When a ball carriage is off its rail, the two upper rows of balls would fall into the open channel. We want one part that keeps both rows in and never touches the rail in use.

All positions are from the rail's middle (y) and the carriage's underside (z). Ball centres run at y ±10, z 12.2; ball diameter is 3.969. The lower lip of each raceway in the steel body is at y ±10.3, z 10.15. The channel's ceiling is at z 15.4 and its walls at y ±9.9, with 1 mm corner radii. The rail's top is flat at z 12.9 out to y ±7.1, then slopes down to y ±10, z 10.9.

The body is 50.5 mm long. At each end a plastic cap has a recess 8.2 mm wide, from z 14.2 to 15.4, 2.5 mm deep. The part carries no working load and runs in grease up to 70 °C. Yearly need: 100,000.

One acetal frame over the rail can guard both rows, and a mould gives it the curved edges that a flat strip lacks.

Each long edge follows the balls at 2.15 mm radius, 0.17 mm clear of them. Its lower tip leaves about 3.6 mm to the raceway's lip, some 0.36 mm less than a ball, so the ball stays in. The underside keeps 0.25 mm from the rail.

The frame is 18.4 mm wide, which clears the channel's corner radii, and 49.9 mm long, with 0.3 mm of play at each end. Tabs 8 mm wide, 1 mm thick and 2.5 mm long hang it in the caps' recesses with 0.1 mm of play a side. Their tips are chamfered below and at the sides to find the recess.

Two windows between 4 mm bars save material and keep the walls more even. The flat top is the parting face.

The part in FreeCAD (millimetres):

```python
"""Upper retainer. A frame over the rail, whose long edges keep both upper rows in."""

import math
import FreeCAD as App
import Part
from FreeCAD import Vector

RAIL_W, RAIL_H, RAIL_WAIST = 20, 17.5, 14.2
RAIL_HEAD = (10.7, 15.5)  # heights of the head's side
GAP = 4.6
RAIL_TOP = RAIL_H - GAP
ROW_Z, ROW_PITCH = 8.8, 6.8  # middle between the two rows, and their distance
LENGTH = 50.5
CEILING = 15.4
LEAD_IN = 0.25  # the tabs' tips are chamfered by twice this
RAIL_PLAY = 0.25
FIT = 0.1
KEEP_R, END_PLAY, TAB_L = 2.15, 0.3, 2.5  # the frame's edge follows the balls at KEEP_R
FRAME_W, FRAME_TOP, FRAME_BAR, FRAME_TAB_W, FRAME_TAB_T = 18.4, CEILING - FIT, 4, 8, 1
KEEP_L = LENGTH - 2 * END_PLAY
SIDES = (1, -1)
ROWS = [(s * RAIL_W / 2, ROW_Z + ROW_PITCH / 2) for s in SIDES]  # the upper rows


def rail_head(play, x):
    """The section of the rail's head at x, grown by play."""
    side, waist = RAIL_W / 2, RAIL_WAIST / 2
    slope = math.atan2(RAIL_H - RAIL_HEAD[1], side - waist)
    top_y, top_z = waist + play * math.tan(slope / 2), RAIL_TOP + play
    side_y = side + play
    side_z = RAIL_HEAD[1] - GAP + play * math.tan((math.pi / 2 - slope) / 2)
    points = [(-side_y, side_z), (side_y, side_z), (top_y, top_z), (-top_y, top_z)]
    corners = [Vector(x, y, z) for y, z in points]
    return Part.Face(Part.makePolygon(corners + corners[:1]))


frame = Part.makeBox(KEEP_L, FRAME_W, FRAME_TOP - RAIL_TOP, Vector(-KEEP_L / 2, -FRAME_W / 2, RAIL_TOP))
frame = frame.cut(rail_head(RAIL_PLAY, -KEEP_L / 2).extrude(Vector(KEEP_L, 0, 0)))
for y, z in ROWS:
    frame = frame.cut(Part.makeCylinder(KEEP_R, KEEP_L, Vector(-KEEP_L / 2, y, z), Vector(1, 0, 0)))

tip = KEEP_L / 2 + TAB_L
tabs = Part.makeBox(2 * tip, FRAME_TAB_W, FRAME_TAB_T, Vector(-tip, -FRAME_TAB_W / 2, FRAME_TOP - FRAME_TAB_T))
tips = [e for e in tabs.Edges
        if abs(e.CenterOfMass.x) > tip - 0.01 and e.CenterOfMass.z < FRAME_TOP - FIT]
frame = frame.fuse(tabs.makeChamfer(2 * LEAD_IN, tips)).removeSplitter()

window = (KEEP_L - 3 * FRAME_BAR) / 2
window_w = FRAME_W - 2 * FRAME_BAR
for s in SIDES:
    middle = s * (window + FRAME_BAR) / 2
    opening = Part.makeBox(window, window_w, CEILING, Vector(middle - window / 2, -window_w / 2, 0))
    opening = opening.makeFillet(1.5, [e for e in opening.Edges if e.BoundBox.ZLength > 1])
    frame = frame.cut(opening)

result = frame.removeSplitter()
Part.show(result)
```
